- The part closes the top of a press ram's guide, holds the bush for the ram's rod and stops the ram at the top.
- Datum: ram axis, z = 0 on the guide block's top; x to the front.
- Guide block: bore 96; M6 threads at x -42 and 31, y ±45.
- Rod 46. Its bronze bush is 56 outside, from z = -5 up to 28, with a grease groove at z = 12 that is fed from the side y > 0.
- Ram shoulder: 80 across, at z = -14 at the end of its normal travel. There it should touch a rubber ring of 50 x 66 x 6, and steel 0.7 mm later.
- In a control fault it can push up with 43 kN.
- An arm stands behind, at x = -64; the block ends at x = 54 in front.
- A shock sensor is screwed on top with two M3 screws, 16 apart, their middle at (-44, -28), in a line turned 20° clockwise from y.
- 40 a year, in view.

The flange has to line the bush up with the guide bore, so a spigot of 95.96 enters the 96 bore. The rest is a plate of 94 x 110 x 19, which stays clear of the arm. It is milled from C45 and chrome-plated, as it is in sight and handled.

The spigot is 13.3 long. A recess of 68 in its end, 5.3 deep, holds the 6 mm rubber ring, which stands out by 0.7. The ram touches rubber at z = -14.0 and steel at -13.3, on the rim between 68 and 80.

Four M6 screws hold the fault load. The front pair is nearer the axis and takes 42/73 of it: 43,000 x 42 / 73 / (2 x 20.1 mm²) = 615 MPa, just under the 640 MPa yield of class 8.8. The joint may open, but it holds. Their heads are sunk by 7 mm.

The bush sits in a 56 bore, 24 deep, over a step with a 50 opening. A 4 mm hole from the y > 0 side meets its groove at z = 12, with an M6 thread for a nipple.

The part in FreeCAD (millimetres):

```python
"""Guide flange."""

import FreeCAD as App
import Part
from FreeCAD import Vector
from math import cos, radians, sin

STROKE, RETRACT = 75, 12  # the ram's travel, and how much of it lies below a lift of 0
SLIP = 0.04
LEAD_IN = 0.5
UP = (0, 0, 1)
DOWN = (0, 0, -1)
NEAR = (0, -1, 0)
SIDES = (-1, 1)
PITCH = {3: 0.5, 4: 0.7, 5: 0.8, 6: 1, 8: 1.25, 10: 1.5, 12: 1.75, 20: 2.5, 24: 3}  # ISO 261
CORE = {3: 2.5, 4: 3.3, 5: 4.2, 6: 5, 8: 6.8, 10: 8.5, 12: 10.2, 20: 17.5, 24: 21}
CLEAR = {3: 3.4, 4: 4.5, 5: 5.5, 6: 6.6, 8: 9, 10: 11, 12: 13.5}  # ISO 273
COUNTERBORE = {3: 6.5, 4: 8, 5: 10, 6: 11, 8: 14, 10: 18, 12: 20}


def level(points, z):
    return [(x, y, z) for x, y in points]


def step(point, angle, along, left=0):
    """The point that lies so far along a heading, and so far to its left."""
    c, s = cos(radians(angle)), sin(radians(angle))
    return (point[0] + along * c - left * s, point[1] + along * s + left * c)


BODY_TOP = 1130
RAM_Z = 966
BARREL_H = 87
GUIDE_BORE = 96
BUMPER = (50, 66, 6)
BUMPER_CRUSH = 0.7
GLAND_X, GLAND_Y, GLAND_T, GLAND_R = (-54, 40), 55, 19, 8
GLAND_SCREWS = [(x, s * 45) for x in (-42, 31) for s in SIDES]
GLAND_SPIGOT = round(BODY_TOP - (RAM_Z + BARREL_H + STROKE - RETRACT + BUMPER_CRUSH), 1)
BUSH_D = 56
BUSH_Z = 1125
NIPPLE_X = 20
NIPPLE_Z = 12
GREASE_D = 4
COLLAR_Z = BODY_TOP + GLAND_T
SHOCK_AT = (-44, -28)
SHOCK_TURN = -20
SHOCK_PITCH = 16


def holes(kind, d, points, along, depth):
    """Rows of a hole table. Kinds: clear, seat (flat bottom), tap, bore."""
    return [(kind, d, Vector(*at), Vector(*along), depth) for at in points]


def counterbored(size, points, along, thickness, sink):
    return holes("clear", CLEAR[size], points, along, thickness) + holes("seat", COUNTERBORE[size], points, along, sink)


def core_of(d, depth):
    """The drill that goes before the tap: its diameter and depth."""
    return CORE[d], depth + 2 * PITCH[d]


def drill(shape, table):
    for kind, d, at, along, depth in table:
        shape = shape.cut(Part.makeCylinder(d / 2, depth, at, along))
        if kind == "tap":
            core_d, core_depth = core_of(d, depth)
            shape = shape.cut(Part.makeCylinder(core_d / 2, core_depth, at, along))
        if kind == "bore":
            shape = shape.cut(Part.makeCone(d / 2 + LEAD_IN, d / 2 - LEAD_IN, 2 * LEAD_IN, at, along))
    return shape


SHOCK_SCREWS = [step(SHOCK_AT, SHOCK_TURN, 0, s * SHOCK_PITCH / 2) for s in SIDES]
GLAND_SINK = 7
GLAND_HOLES = [*holes("bore", BUSH_D, [(0, 0, GLAND_T)], DOWN, COLLAR_Z - BUSH_Z), *holes("clear", BUMPER[0], [(0, 0, GLAND_T)], DOWN, GLAND_T + GLAND_SPIGOT),
               *holes("seat", BUMPER[1] + 2, [(0, 0, -GLAND_SPIGOT)], UP, BUMPER[2] - BUMPER_CRUSH),
               *counterbored(6, level(GLAND_SCREWS, GLAND_T), DOWN, GLAND_T, GLAND_SINK), *holes("tap", 3, level(SHOCK_SCREWS, GLAND_T), DOWN, 9),
               *holes("tap", 6, [(NIPPLE_X, GLAND_Y, NIPPLE_Z)], NEAR, 6), *holes("clear", GREASE_D, [(NIPPLE_X, GLAND_Y, NIPPLE_Z)], NEAR, 38)]

flange = Part.makeBox(GLAND_X[1] - GLAND_X[0], 2 * GLAND_Y, GLAND_T, Vector(GLAND_X[0], -GLAND_Y, 0))
flange = flange.makeFillet(GLAND_R, [e for e in flange.Edges if e.BoundBox.ZLength > GLAND_T / 2])
spigot = Part.makeCylinder((GUIDE_BORE - SLIP) / 2, GLAND_SPIGOT, Vector(0, 0, -GLAND_SPIGOT))
flange = flange.fuse(spigot).removeSplitter()
flange = drill(flange, GLAND_HOLES)

result = flange.removeSplitter()
Part.show(result)
```
